A driven conveyor roller has a hollow-shaft worm gearmotor pushed onto its 50 mm shaft. This part stops the gearmotor from turning with the shaft.

- Datum: the shaft axis. The anchor is a round boss on the conveyor frame, 50 mm in diameter with an M16 thread, 220 mm along the line and 133 mm below the axis.
- The gearbox face is 200 mm square, with four M8 threads on a 150 mm circle at 45°. It stands parallel to the boss's end face and can slide along the shaft to suit the part.
- The gearbox's turning hub is 70 mm in diameter and must run clear.
- Torque: 180 N m running, 360 N m at starting, either way.
- Dusty workshop; 80 a year.

The anchor lies √(220² + 133²) = 257 mm from the shaft, so 360 N m becomes 1.4 kN at the boss. Boss and gearbox face are parallel, which means a flat plate can lie between them with no bend or weld. I cut it from 10 mm S235 by laser, holes included.

The outline covers the four gearbox screws and tapers straight to the anchor, with 15 mm corner radii. It is still about 150 mm deep between the two, so bending in its plane is only a few MPa.

A 76 mm hole leaves 3 mm all round the turning hub. The gearbox screws have 9 mm holes and the anchor bolt 17.5 mm, which takes up small errors in the welded boss's position. At starting the torque puts 360 / 0.075 / 4 = 1.2 kN across each M8. The boss's 1.4 kN adds a quarter of itself, 0.35 kN, to each, so the screw nearest the anchor carries about 1.5 kN.

The model, in CadQuery:

```python
"""Torque arm."""

import cadquery as cq

CLEAR = {3: 3.4, 6: 6.6, 8: 9, 10: 11, 12: 13.5, 16: 17.5, 20: 22, 24: 26}  # ISO 273
PILLOW_HEIGHT = 57.2
PASS_HEIGHT = 800
ROLLER_TUBE = (133, 6)
ROLLER_Z = PASS_HEIGHT - ROLLER_TUBE[0] / 2
AXLE_D = 50
PAD = (74, 220, 16)
FRAME_TUBE = (60, 120, 5, 10)
FRAME_TOP = ROLLER_Z - PILLOW_HEIGHT - PAD[2]
FRAME_Z = FRAME_TOP - FRAME_TUBE[1] / 2
TORQUE_ARM = 220
TORQUE_T = 10
INFEED_GEAR = (AXLE_D, 200, 140, 90, 160, 150)  # bore, case size, case width, worm offset, motor diameter, bolt circle

anchor = (-TORQUE_ARM, FRAME_Z - ROLLER_Z)
outline = [
    (80, 80),
    (-80, 80),
    (anchor[0] - 35, anchor[1] + 20),
    (anchor[0] - 35, anchor[1] - 35),
    (anchor[0] + 20, anchor[1] - 35),
    (80, -80),
]
arm = (
    cq.Workplane("XY")
    .polyline(outline)
    .close()
    .extrude(TORQUE_T)
    .edges("|Z")
    .fillet(15)
    .faces(">Z")
    .workplane(origin=(0, 0, 0))
    .pushPoints([(0, 0)])
    .hole(76)
    .polarArray(INFEED_GEAR[5] / 2, 45, 360, 4)
    .hole(CLEAR[8])
    .pushPoints([anchor])
    .hole(CLEAR[16])
)

result = arm
```
